Sheet for the wound stator of a thin angle sensor, which sits in the rear bracket of a stepper motor. Six sheets make 3 mm. All sizes are from the shaft's axis.

- Rotor: 25.7 mm across, 50 teeth, each 0.42 of the pitch wide, up to 0.08 mm off centre.
- Output: sine and cosine, one cycle per rotor tooth, from eight wound poles.
- Seat: a recess of 48.01 mm, which centres the stack. It rests on four ledges on the diagonals, from radius 20.1 outward.
- Clamping: four M2 screws on a 44 mm circle, on the diagonals.
- On the line the stator is turned to electrical zero, up to half a rotor tooth pitch each way, with a hand tool from behind, and then clamped.
- A needle winds the coils from inside.
- 180,000 sheets a year.

Eight poles stand 45 degrees apart, which is 6.25 rotor teeth. Each pole therefore sees the rotor a quarter cycle after the last, and alternate poles give sine and cosine. Each has four teeth at the rotor's own 7.2 degrees, 0.6 deep, so all four work together. The bore is 26 mm, a gap of 0.15, against 0.08 of offset.

The stems are 3 mm wide. Between neighbouring poles the mouth is 4.6 mm, ample for a winding needle.

Half a tooth pitch is 3.6 degrees. Four slots 2.4 wide on the 44 mm circle let the stack turn 4 degrees each way round its M2 screws, while the 48 mm rim keeps it central. Two 2.5 mm holes take a pin spanner.

The sheets are stamped from 0.5 mm electrical steel and bonded with varnish; the stack is then ground outside and honed inside, as it needs both diameters true to each other.

The part in FreeCAD (millimetres):

```python
"""Resolver stator lamination. Its slots let it turn half a tooth each way, to be set to electrical zero and clamped."""

import math
import FreeCAD as App
import Part
from FreeCAD import Vector

SHEET = 0.5
POLES = 8
POLE_STEP = 360 / POLES
TOOTH_SHARE = 0.42
SLOT_R = 0.5
ROTOR_TEETH = 50
TOOTH_STEP = 360 / ROTOR_TEETH
SENSOR_D = 48
SENSOR_BORE = 26
SENSOR_TEETH, SENSOR_TOOTH_DEPTH = 4, 0.6
SENSOR_STEM_W, SENSOR_SHOE, SENSOR_YOKE = 3, 14.6, 19
CLAMP_CIRCLE, CLAMP_SLOT_W, CLAMP_SLOT_ARC = 44, 2.4, 8
SETTING_CIRCLE, SETTING_HOLE = 43, 2.5  # for the pin spanner that turns the stator to zero


def tan(angle):
    return math.tan(math.radians(angle))


def polar(radius, angle):
    """The point so many degrees clockwise from straight up."""
    return radius * math.sin(math.radians(angle)), radius * math.cos(math.radians(angle))


def turned(corners, angle):
    """Corners turned clockwise about the origin."""
    s, c = polar(1, angle)
    return [(x * c + y * s, y * c - x * s, *rest) for x, y, *rest in corners]


def around(corners, count):
    return [p for k in range(count) for p in turned(corners, k * 360 / count)]


def both_sides(corners):
    """The left half of an outline, then the given right half."""
    return [(-x, *rest) for x, *rest in reversed(corners) if x] + list(corners)


def outline(corners):
    """The face inside a clockwise outline of corners (x, y, radius)."""
    corners = corners[::-1]
    points = [Vector(x, y, 0) for x, y, radius in corners]
    bends = []
    for i, (x, y, radius) in enumerate(corners):
        p = points[i]
        if not radius:
            bends.append([p])
            continue
        back = (points[i - 1] - p).normalize()
        ahead = (points[(i + 1) % len(points)] - p).normalize()
        half = back.getAngle(ahead) / 2
        reach = radius / math.tan(half)
        middle = p + (back + ahead).normalize() * (radius / math.sin(half) - radius)
        bends.append([p + back * reach, middle, p + ahead * reach])
    edges = []
    for bend, following in zip(bends, bends[1:] + bends[:1]):
        if len(bend) == 3:
            edges.append(Part.Arc(*bend).toShape())
        edges.append(Part.LineSegment(bend[-1], following[0]).toShape())
    return Part.Face(Part.Wire(edges))


def slot_corners(pole_side, yoke):
    """The winding slot right of the top pole: up that pole's side, along the yoke, down the next pole's."""
    far_side = turned([(-x, y, r) for x, y, r in reversed(pole_side)], POLE_STEP)
    return [*pole_side, (yoke * tan(POLE_STEP / 2), yoke, SLOT_R), *far_side]


def shoe_angle(teeth, step):
    return (teeth - 1 + TOOTH_SHARE) * step / 2


def gap_corners(tip, root, step):
    """The gap between two teeth, straight up from the origin; it runs out past their tips."""
    mouth = tip * math.sin(math.radians((1 - TOOTH_SHARE) * step / 2))
    past = tip + math.copysign(0.6, tip - root)
    corners = both_sides([(mouth * 0.65, root, 0), (mouth, math.sqrt(tip ** 2 - mouth ** 2), 0), (mouth, past, 0)])
    return corners if root > tip else corners[::-1]


def pole_gaps(bore, depth, teeth, step):
    gap = gap_corners(bore / 2, bore / 2 + depth, step)
    return [turned(gap, p * POLE_STEP + (k + 1 - teeth / 2) * step) for p in range(POLES) for k in range(teeth - 1)]


def round_slot(start, end, width):
    """The face of a straight slot with round ends centred on two points."""
    along = (end - start).normalize() * (width / 2)
    side = Vector(-along.y, along.x, 0)
    return Part.Face(Part.Wire([
        Part.LineSegment(start - side, end - side).toShape(),
        Part.Arc(end - side, end + along, end + side).toShape(),
        Part.LineSegment(end + side, start + side).toShape(),
        Part.Arc(start + side, start - along, start - side).toShape(),
    ]))


SETTING_SPOTS = around([(SETTING_CIRCLE / 2, 0)], 2)
SENSOR_SHOE_ANGLE = shoe_angle(SENSOR_TEETH, TOOTH_STEP)
SENSOR_POLE_SIDE = [(SENSOR_SHOE * tan(SENSOR_SHOE_ANGLE), SENSOR_SHOE, 0.25), (SENSOR_STEM_W / 2, SENSOR_SHOE, SLOT_R), (SENSOR_STEM_W / 2, SENSOR_YOKE, SLOT_R)]
SENSOR_SLOT = slot_corners([(*polar(SENSOR_BORE / 2 - 1, SENSOR_SHOE_ANGLE), 0), *SENSOR_POLE_SIDE], SENSOR_YOKE)
SENSOR_GAPS = pole_gaps(SENSOR_BORE, SENSOR_TOOTH_DEPTH, SENSOR_TEETH, TOOTH_STEP)
CLAMP_SLOTS = [[polar(CLAMP_CIRCLE / 2, POLE_STEP + 90 * k + side * CLAMP_SLOT_ARC / 2) for side in (-1, 1)] for k in range(4)]

lamination = Part.makeCylinder(SENSOR_D / 2, SHEET).cut(Part.makeCylinder(SENSOR_BORE / 2, SHEET))

openings = [outline(turned(SENSOR_SLOT, k * POLE_STEP)) for k in range(POLES)]
openings += [outline(gap) for gap in SENSOR_GAPS]
openings += [round_slot(Vector(*start), Vector(*end), CLAMP_SLOT_W) for start, end in CLAMP_SLOTS]
cutters = [face.extrude(Vector(0, 0, SHEET)) for face in openings]
cutters += [Part.makeCylinder(SETTING_HOLE / 2, SHEET, Vector(*spot)) for spot in SETTING_SPOTS]
lamination = lamination.cut(cutters)

result = lamination
Part.show(result)
```
